Job: close the left side of a machine's control cabinet, and carry the mains, air and stop fittings there.

Datum: middle of the opening, x toward the front, y up.

- Opening 900 x 606 mm between square tubes; the outer face is to lie flush with them.
- M5 rivet nuts in the tubes above and below at x = ±300, 11 mm behind the outer face. Their heads stand 1 mm into the opening.
- 22 mm fittings: isolator (-340, 180), mains inlet (-340, -220), emergency stop (-120, 220).
- M20 cable glands at (-156, 40) and (-226, 170).
- Air unit of 0.9 kg on two M5 at (-315, 40) and (-225, 40).
- M4 earth stud with a 12 mm flange, welded to the inner face at (-270, -220), for the panel's earth wire.
- It must not come off from outside, and must stand a slap on the stop button.

One per machine, twelve a year.

A shallow tray suits this: a flat outer face with four flanges folded inward, which stiffen the sheet against a slap on the button. It is 1.5 mm DC01, laser cut and bent.

The height is 602 mm, 2 mm less than the distance between the rivet nut heads. A panel of the full 604 mm would leave no play for the bends, the paint and a welded frame, and might jam. An M5 washer, 1 mm thick, goes between flange and nut head at each of the four screws, so the panel sits in the middle of the opening and its fittings keep their heights. In a tight frame the upper two washers are left out. The width is 896 mm, 2 mm clear on each side. The flanges are 22 mm deep, which puts the screw line, 11 mm in, at mid-flange. The four 5.5 mm holes are in the upper and lower flanges. The screw heads then lie inside the tray, so the panel can be undone only from within the cabinet and its face shows no screws.

The laser cuts all openings in the same pass: 22.4 mm for the switches and inlet, 20.4 mm for the glands and 5.5 mm for the air unit. The flanges stop 4 mm short of each corner, so the bends don't collide. The earth stud is welded on after bending and kept free of paint; the model leaves it out.

The model, in CadQuery:

```python
"""Left panel."""

import math
import cadquery as cq

CLEARANCE = {3: 3.4, 4: 4.5, 5: 5.5, 6: 6.6, 8: 9, 10: 11, 12: 13.5}  # ISO 273
NUT_HEAD = 1  # the panel stands between these heads
WASHER_T = 1  # M5, at each screw between flange and nut head


def pair(half, middle=0):
    return (middle - half, middle + half)


def polar(radius, angle, z=0):
    return (radius * math.cos(math.radians(angle)), radius * math.sin(math.radians(angle)), z)


FRAME_Z = 100
SHEET, BEND_R = 1.5, 1.5
CAB_D = 1000
CAB_TUBE = 50
TABLE_Z = 825
TABLE_T = 19
CAB_TOP = TABLE_Z - TABLE_T
OPENING = (FRAME_Z + CAB_TUBE, CAB_TOP - CAB_TUBE)
OPENING_H = OPENING[1] - OPENING[0]
PANEL_DEPTH = 22
DOOR_GAP = 2
PIVOT_IN = 11
PANEL_W, PANEL_SCREWS = CAB_D - 2 * CAB_TUBE, pair(300)
AIR_AT, ISOLATOR_AT, MAINS_AT, STOP_AT = (-270, 40), (-340, 180), (-340, -220), (-120, 220)  # on the left panel
GLANDS = [(AIR_AT[0] + 114, AIR_AT[1]), (AIR_AT[0] + 44, AIR_AT[1] + 130)]
AIR_SCREWS = [(x, AIR_AT[1]) for x in pair(45, AIR_AT[0])]


def plain_tray(w, d, depth):
    """Outside sizes, and the lengths of the flanges along x and y."""
    relief = 2 * (BEND_R + SHEET + 1)
    return w, d, depth, w - relief, d - relief


def folded(w, d, depth, along_x, along_y):
    """A sheet with its outer face on z = 0 and its flanges bent down."""
    r = BEND_R + SHEET
    mid = math.sqrt(0.5)
    body = cq.Workplane("XY").rect(along_x, d - 2 * r).extrude(-SHEET)
    body = body.union(cq.Workplane("XY").rect(w - 2 * r, along_y).extrude(-SHEET))
    for angle, half, length in ((90, d / 2, along_x), (270, d / 2, along_x), (0, w / 2, along_y), (180, w / 2, along_y)):
        plane = cq.Plane(origin=polar(half - r, angle, -r), xDir=polar(1, angle), normal=polar(1, angle - 90))
        flange = (
            cq.Workplane(plane)
            .moveTo(0, r)
            .threePointArc((r * mid, r * mid), (r, 0))
            .lineTo(r, r - depth)
            .lineTo(BEND_R, r - depth)
            .lineTo(BEND_R, 0)
            .threePointArc((BEND_R * mid, BEND_R * mid), (0, BEND_R))
            .close()
            .extrude(length / 2, both=True)
        )
        body = body.union(flange)
    return body


PANEL_TRAY = plain_tray(PANEL_W - 2 * DOOR_GAP, OPENING_H - 2 * (NUT_HEAD + WASHER_T), PANEL_DEPTH)
openings = [(AIR_SCREWS, CLEARANCE[5]), (GLANDS, 20.4), ([ISOLATOR_AT, MAINS_AT, STOP_AT], 22.4)]

screws = (
    cq.Workplane("XZ", origin=(0, 0, -PIVOT_IN))
    .pushPoints([(x, 0) for x in PANEL_SCREWS])
    .circle(CLEARANCE[5] / 2)
    .extrude(OPENING_H / 2, both=True)
)
part = folded(*PANEL_TRAY).cut(screws)
for points, d in openings:
    part = part.cut(cq.Workplane("XY").pushPoints(points).circle(d / 2).extrude(-SHEET))

result = part
```
